- Holds the outer ring of a motor's front ball bearing in its hub, so that the shaft can't move back.
- Datum: the bearing's rear face, z = 0, with z pointing into the motor.
- Bearing: 100 mm outside. Its outer ring's flat face runs from 86.3 to 97 mm diameter; inside that lie the seal and the turning inner ring.
- Hub: its end face lies at z = -0.3, so the ring stands proud. It has four M4 threads, 10 deep, on a 116 mm circle.
- Behind it: the cast winding, fixed, begins at z = 7 and covers everything from 104 mm diameter outward.
- Load: 588 N along the shaft, toward the winding.
- Up to 160 mm across is free. 4,000 are needed a year.

A flat ring does this job, so it is laser-cut from S235 plate, 4 mm thick. Its 88 mm bore covers the outer ring's face for 4.5 mm all round and stays clear of the seal. The outside is 130 mm, which leaves 2.4 mm of metal beyond the mouths of the screw holes.

Because the bearing stands 0.3 mm proud, the plate lands on the ring before it lands on the hub, and the screws truly clamp it. The axial load is small: 588 / 4 = 147 N a screw.

The winding starts only 3 mm behind the plate, and an M4 pan head is 3.1 mm high. The four holes are therefore countersunk at 90° to 9.2 mm, which sinks the heads and leaves 1.65 mm of straight hole beneath them.

The part in build123d (millimetres):

```python
"""Bearing retainer."""

import math
from build123d import *

CLEAR = {2.5: 2.7, 3: 3.4, 4: 4.5, 6: 6.6, 8: 9}
RETAINER_OD, RETAINER_ID, RETAINER_T = 130, 88, 4
RETAINER_PCD = 116
SINK_D = 9.2


def polar(radius, angle):
    return radius * math.cos(math.radians(angle)), radius * math.sin(math.radians(angle))


def circle_of(pcd, count, start=0):
    return [polar(pcd / 2, start + 360 * k / count) for k in range(count)]


def at_height(points, z):
    return [(x, y, z) for x, y in points]


RETAINER_HOLES = circle_of(RETAINER_PCD, 4, 45)

with BuildPart() as plate:
    with BuildSketch():
        Circle(RETAINER_OD / 2)
        Circle(RETAINER_ID / 2, mode=Mode.SUBTRACT)
    extrude(amount=RETAINER_T)
    with Locations(*at_height(RETAINER_HOLES, RETAINER_T)):
        CounterSinkHole(CLEAR[4] / 2, SINK_D / 2, counter_sink_angle=90)

result = plate.part
```
